- When a toy cable car reaches a stop on its string, this part takes the knock and throws the reversing switch.
- Datum: the middle of its sliding axis; x along the string, y up, z forward.
- String: y −12.3, z −10. The stops are funnels on it, with mouths 37 mm across.
- Guides: two clips at x ±38, bore 4.25 mm, with a 3.4 mm mouth to the front. Each has two hoops behind the bore, 8.8 mm apart, and a bar in front between them.
- Switch knob: 2.4 mm square, rising from below to y 1.3, centred at z −0.75. It moves 3 mm and needs about 1 N.
- The car's wheels reach x ±64.5; a stop must meet this part first.
- Load: 2 N along x, from either end.
- Fitted by a child, by hand. 50,000 a year.

A 4 mm rod snaps into the two clips from the front. It is 138 mm long, so even when driven in by half its stroke its end stands 3 mm beyond the wheels.

The bare end would lie 13.8 to 17.9 mm from the string, inside the funnel's mouth. Pads of 6.5 × 10.8 mm reach out to about 19 mm and meet the rim.

The clips are round, so ribs 2.6 mm thick lie in their 3.4 mm mouths and stop the rod from turning. Behind each clip's bore a 5.8 mm lug moves between the hoops and ends the stroke after 3 mm. The knock then goes into the clips. The fork round the knob is about 2.9 mm wide, 0.5 mm more than the knob, so the switch's own detent finishes the throw.

ABS is stiff enough for 2 N and snaps in without cracking. The mould parts through the rod's axis, and its core forms the fork.

The part in CadQuery (millimetres):

```python
"""Reversing rod."""

import cadquery as cq

DRAFT = 2
POCKET_DRAFT = 1
ROD_Y = 18.3
CARRIER_Z = 8
ROD_Z = 10
STROKE = 3  # of the switch's knob
CLIP_X = 38
CLIP_L = 15
HOOP_W = 3
HOOP_R = 3.5
REVERSER_Z = 1.25
REVERSER_KNOB, KNOB_TOP = 2.4, 19.6
ROD_L, ROD_D = 138, 4
PAD_T, PAD_H, PAD_FRONT, PAD_REAR, PAD_R = 2, 6.5, 2.8, -8, 1.8
FORK_W, FORK_TOP, FORK_FRONT, FORK_REAR = 5.4, 2.8, 2.3, -3.6
ROD_RIB = (14, 2.6, 3.8)  # length, thickness, height over the axis
FORK_PLAY = 0.6  # round the switch's knob: the rod stops before the knob does, and the switch's detent ends the throw


def pair(x, y):
    return [(x, y), (-x, y)]


def square_feature(width, height, start, end, at=((0, 0),), angle=DRAFT):
    """Rectangular pads or pockets, of that size at the start."""
    solid = cq.Workplane("XY").pushPoints(at).rect(width, height).extrude(abs(end - start), taper=angle)
    if end < start:
        solid = solid.mirror("XY")
    return solid.translate((0, 0, start))


rod = cq.Workplane("XY").cylinder(ROD_L - PAD_T, ROD_D / 2).rotate((0, 0, 0), (0, 1, 0), 90)
# End pads, which reach back toward the string
pads = pair((ROD_L - PAD_T) / 2, 0)
for end in (PAD_FRONT, PAD_REAR):
    rod = rod.union(square_feature(PAD_T, PAD_H, 0, end, pads, POCKET_DRAFT))
rod = rod.edges("|X").edges("<Z or >Z").fillet(PAD_R)
# Ribs that lie in the clips' mouths and keep the rod from turning
rod = rod.union(square_feature(*ROD_RIB[:2], 0, ROD_RIB[2], pair(CLIP_X, 0)))
# A lug between the hoops of each clip ends the stroke, so that a knock on a pad goes into the carrier and not into the switch
rod = rod.union(
    square_feature(CLIP_L - 2 * HOOP_W - STROKE - 0.15, ROD_RIB[1], 0, 0.1 - HOOP_R, pair(CLIP_X, 0), POCKET_DRAFT)
)
# Fork for the switch's knob, open to the rear and below
low = -ROD_D / 2 - 0.1
for end in (FORK_FRONT, FORK_REAR):
    rod = rod.union(square_feature(FORK_W, FORK_TOP - low, 0, end, [(0, (FORK_TOP + low) / 2)], POCKET_DRAFT))
top, front = KNOB_TOP - ROD_Y + 0.3, REVERSER_Z + CARRIER_Z - ROD_Z + REVERSER_KNOB / 2 + 0.15
rod = rod.cut(
    square_feature(REVERSER_KNOB + FORK_PLAY, 2 * ROD_D, FORK_REAR, front, [(0, top - ROD_D)], POCKET_DRAFT)
)

result = rod
```
